This part closes the lower end of a vertical screw module and steadies the screw's tip; thrust is taken at the top. From the screw's axis, the module's back wall lies 38 mm behind and the inside of its sheet cover 29 mm in front, and the channel's sides are 58.2 mm apart. The screw ends in an 8 mm journal with a ball bearing 16 mm across and 5 mm high. M4 screws come through the back wall 20 mm to either side, and M3 cover screws from the front at 18 mm, all at one level. Two glued rubber pads, 10 mm across, stop the slide 18 mm behind the axis and 18 mm to either side. The drive is rated at 900 N and can push with 2500 N for a moment. Build rate: 40 a year.

The block fills the channel from back wall to cover, so its outline follows from them: 58 x 67 mm, with 0.1 mm of play at each side. It is milled from 6061 plate and anodised black.

A height of 12 mm gives the bearing a seat 6 mm deep and leaves a 6 mm shoulder. The seat is bored to 15.99 mm for a light press fit. Below it a 13 mm hole runs through, so the shoulder touches only the outer ring, and dirt falls out.

The flat top at both sides of the bearing takes the pads. They stand 20 mm from the back wall, and the M4 threads lie 6 mm above the lower edge. At 900 N each screw sees 900 x 20 / 6 / 2 = 1.5 kN. A stall at 2500 N makes 4.2 kN, close to the 5 kN or so that an M4 screw of class 8.8 bears, so the pads are a last resort behind the limit switch.

The M4 threads are 10 mm deep and the M3 threads 6 mm.

CAD program (FreeCAD, mm):

```python
"""Z foot block."""

import math

import FreeCAD as App
import Part
from FreeCAD import Vector

BACK = Vector(0, 1, 0)
FRONT = Vector(0, -1, 0)
UP = Vector(0, 0, 1)

PITCH = {3: 0.5, 4: 0.7}
TAP_DRILL = {3: 2.5, 4: 3.3}
DRILL_POINT = 118
LEAD_IN = 0.5
Z_BACK = 6
Z_SPAN = (1092, 1444)
Z_SCREW_Y, Z_FRONT_Y, Z_BLOCK_W = -44, -73, 58
Z_FOOT_H, Z_FOOT_SEAT, Z_FOOT_HOLES = 12, 15.99, [(-20, 1098), (20, 1098)]
Z_COVER_HOLES = [(-18, 1098), (18, 1098)]


def cone_height(d):
    return d / 2 / math.tan(math.radians(DRILL_POINT / 2))


def drill(part, d, depth, point, out):
    return part.cut(Part.makeCylinder(d / 2, depth, point, -out))


def bore(part, d, depth, point, out):
    """Seats with a lead-in."""
    part = drill(part, d, depth, point, out)
    return part.cut(Part.makeCone(d / 2 + LEAD_IN, d / 2, LEAD_IN, point, -out))


def tap(part, size, depth, point, out):
    """Blind threads, drilled three pitches deeper."""
    core, floor = TAP_DRILL[size], depth + 3 * PITCH[size]
    part = drill(part, size, depth, point, out)
    part = drill(part, core, floor, point, out)
    return part.cut(Part.makeCone(core / 2, 0, cone_height(core), point - out * floor, -out))


def z_block(low, high, back_holes):
    """The outside of the module's end block, about the screw's axis."""
    back, front = -Z_BACK - Z_SCREW_Y, Z_FRONT_Y - Z_SCREW_Y
    part = Part.makeBox(Z_BLOCK_W, back - front, high - low, Vector(-Z_BLOCK_W / 2, front, 0))
    for x, z in back_holes:
        part = tap(part, 4, 10, Vector(x, back, z - low), BACK)
    for x, z in Z_COVER_HOLES:
        part = tap(part, 3, 6, Vector(x, front, z - low), FRONT)
    return part


def make_z_foot_block():
    part = z_block(Z_SPAN[0], Z_SPAN[0] + Z_FOOT_H, Z_FOOT_HOLES)
    part = bore(part, Z_FOOT_SEAT, 6, Vector(0, 0, Z_FOOT_H), UP)  # 688 bearing
    return drill(part, 13, Z_FOOT_H, Vector(0, 0, Z_FOOT_H), UP)


result = make_z_foot_block()
Part.show(result)
```
